A robot's torso stands on this deck, yet the boards below must lift out past it. x runs forward from the wheel axle, y sideways. M4 standoffs carry it at (-172, ±112), (-110, ±125) and (22, ±125). Column feet cover x -124 to -3, y ±137 to ±175, with M5 screws at x -112, -76, -40, y ±160; each presses down with up to 260 N at y ±138. Boards lie under x -170 to -70 out to y ±98, x -55 to 91 out to y ±101.5, and x -232 to -184 out to y ±48. A loose hatch in the same plane has edges at y ±104.6 and, outside these, x 34.4. The deck covers a sensor ring with corners at (-260, 0), (-251, ±53), (-225, ±98) and (-180, ±136). It also takes M3 screws at (-79, ±118) and (-208, ±72), and M8 x 1 sensors, which screw into threads in the deck, at (-24, ±118). One a year, indoors.

Whatever lies over a board has to go, so what remains is a U that opens forward. Its side rails run from y 105 to 138. The opening clears the large boards by 3.5 mm or more and narrows at the rear to ±56 round the small one. Behind that the U is closed by a strip 26 mm wide on the centre line.

A flat laser-cut plate of 3.04 mm 5052 is enough. Its weakest place is the rail between a foot's front end at x -3 and the standoff at 22, where 28.5 mm of width are left beside the screw hole. With half a column's load the stress there is 130 x 25 x 6 / (28.5 x 3.04²) = 74 MPa, against a yield of about 190.

Two wings reach out to y 176 under the column feet, and the rear edge stands 2 mm over the sensor ring. The rails end at x 34, which leaves the hatch a gap of 0.4. Pressed-in nuts take the M5 and M3 screws, so nobody has to hold a nut from below.

The model, in build123d:

```python
"""Base deck. A U round the boards: nothing of it lies over a board, a plug or a board's screw. The trunk cables and the cooling air rise through it."""

from math import cos, radians, sin, tan
from build123d import *

UP = (0, 0, 1)
UNDER = (Align.CENTER, Align.CENTER, Align.MAX)
CUT = Mode.SUBTRACT
SKIN = 1.21
SHEET = 1.9
DECK = 3.04
CLEAR = {2: 2.4, 2.5: 2.9, 3: 3.4, 4: 4.5, 5: 5.5, 6: 6.6}
CLINCH = {3: (4.2, 6.3, 1.5), 4: (5.4, 7.9, 2), 5: (6.4, 8.7, 2)}  # hole, body, height
SPACER_L = 48
SENSOR_D = 8
BODY_Y = 136
MID_TOP = 186
DECK_Z = MID_TOP + SPACER_L
DECK_TOP = DECK_Z + DECK
DECK_WINDOW_X, DECK_BAY = -176, (-236, 56)  # the base deck is open over the power, controller and rear sonar boards
HATCH_X = (-70, 34)
HATCH_Y = 105
RING_NOSE = 172
RING_FACETS = ((10, 54), (30, 52))
RING_TAIL = -43.9
RIM = 2
RING_POST = (84, 112)
TOP_Z = 1110
TOP_RING_Z = TOP_Z - SPACER_L
TOP_RING_X = -90


def outline(points, plane=Plane.XY):
    """A flat face through the corners (x, y); a third number rounds that corner."""
    if sum(a[0] * b[1] - a[1] * b[0] for a, b in zip(points, [*points[1:], points[0]])) < 0:
        points = points[::-1]
    corners = []
    for before, here, after in zip([points[-1], *points], points, [*points[1:], points[0]]):
        at, r = Vector(here[:2]), here[2] if len(here) > 2 else 0
        back, on = (Vector(before[:2]) - at).normalized(), (Vector(after[:2]) - at).normalized()
        half = radians(back.get_angle(on)) / 2
        corners.append((at + back * r / tan(half), at + (back + on).normalized() * (r / sin(half) - r), at + on * r / tan(half)) if r else (at,))
    edges = []
    for here, after in zip(corners, [*corners[1:], corners[0]]):
        if len(here) > 1:
            edges.append(Edge.make_three_point_arc(*here))
        if (after[0] - here[-1]).length > 1e-6:
            edges.append(Edge.make_line(here[-1], after[0]))
    return plane * Face(Wire(edges))


def symmetric(half):
    """The corners of a left half, then those of its right half."""
    return [*half, *[(p[0], -p[1], *p[2:]) for p in half[::-1] if p[1]]]


def shifted(points, by, closed=True):
    """The corners after each side has moved to its left by its entry in by."""
    points, count, moved = [Vector(p[:2]) for p in points], len(points), []
    ways = [(points[(k + 1) % count] - points[k]).normalized() for k in range(count)]
    for k, at in enumerate(points):
        a, b = (k - 1, k) if closed or 0 < k < count - 1 else (max(k - 1, 0),) * 2
        turn = ways[a].cross(ways[b]).Z
        at += (ways[b] * by[a] - ways[a] * by[b]) / turn if abs(turn) > 1e-9 else Vector(-ways[a].Y, ways[a].X) * by[a]
        moved.append((at.X, at.Y))
    return moved


def spots(way, *points):
    """A hole pattern: one place for each screw head, with z pointing out of the work."""
    return [Location(Plane(p, z_dir=way)) for p in points]


def axis_of(at):
    return Plane(at).z_dir


def opposite(pattern):
    return [spots(Vector(axis_of(at).X, -axis_of(at).Y, axis_of(at).Z), (at.position.X, -at.position.Y, at.position.Z))[0] for at in pattern]


def both(pattern):
    """The pattern on both sides of the robot, mirrored."""
    return pattern + opposite(pattern)


def on(frame, pattern):
    return [frame * at for at in pattern]


def holes(pattern, d, home=Location(), depth=8):
    """Holes down from the places of a pattern, for a piece whose own origin lies at home."""
    with Locations(*on(home.inverse(), pattern)):
        Cylinder(d / 2, depth, align=UNDER, mode=CUT)


def ring_corners():
    """The outside of a sonar ring's left half, from its nose to its tail."""
    corners = [(RING_NOSE, 0)]
    for angle, length in RING_FACETS:
        corners.append((corners[-1][0] - length * sin(radians(angle)), corners[-1][1] + length * cos(radians(angle))))
    x, y = corners[-1]
    return [*corners, (x - (BODY_Y - y) * tan(radians(50)), BODY_Y), (RING_TAIL, BODY_Y)]


TURN = Rot(0, 0, 180)
AT_DECK = Pos(0, 0, DECK_Z)
RINGS = [Pos(0, 0, MID_TOP), Pos(-88, 0, MID_TOP) * TURN, Pos(TOP_RING_X, 0, TOP_RING_Z)]
RING = [(x, -y) for x, y in ring_corners()[:0:-1]] + ring_corners()
RING_POSTS = both(spots(UP, (*RING_POST, SPACER_L + DECK)))
LIP_Y = BODY_Y - 11
WALL_POSTS = spots(UP, *[(x, -LIP_Y, DECK_TOP) for x in (-110, 22)])
DECK_POSTS = on(RINGS[1], RING_POSTS)
BEAMS = both(spots(UP, (-24, -118, DECK_TOP)))  # vertical break beams
AUDIO_AT = Pos(-208, 0, DECK_TOP)
AUDIO_EARS = both(spots(UP, (0, -72, 2)))
FOOT_SCREWS = spots(UP, *[(x, -160, DECK_TOP + SHEET) for x in (-112, -76, -40)])
PANEL_FOOT = both(spots(UP, (HATCH_X[0] - 9, -118, DECK_TOP + SKIN)))


def deck_nose(x0):
    """The left half of a deck's front, which stands a little over its sonar ring."""
    return [(x + x0, y if abs(y) > 1 else 0, 12) for x, y in shifted(RING, [-RIM] * len(RING), closed=False)[4:-1]]


front, edge = deck_nose(0), BODY_Y + RIM
with BuildPart() as deck:
    rail = [(*DECK_BAY, 6), (DECK_WINDOW_X, DECK_BAY[1], 4), (DECK_WINDOW_X, HATCH_Y, 6), (HATCH_X[1], HATCH_Y, 3), (HATCH_X[1], edge)]
    wing = [(3, edge, 2), (3, 176, 5), (-125, 176, 5), (-125, edge, 2)]
    extrude(outline(symmetric(rail + wing + [(RINGS[1].position.X - x, y, r) for x, y, r in front[::-1]])), DECK)
    holes(both(WALL_POSTS) + DECK_POSTS, CLEAR[4], AT_DECK)
    holes(both(FOOT_SCREWS), CLINCH[5][0], AT_DECK)
    holes(PANEL_FOOT + on(AUDIO_AT, AUDIO_EARS), CLINCH[3][0], AT_DECK)
    holes(BEAMS, SENSOR_D, AT_DECK)  # M8 x 1 threads, drawn plain: cut 7 mm holes and tap them

result = deck.part
```
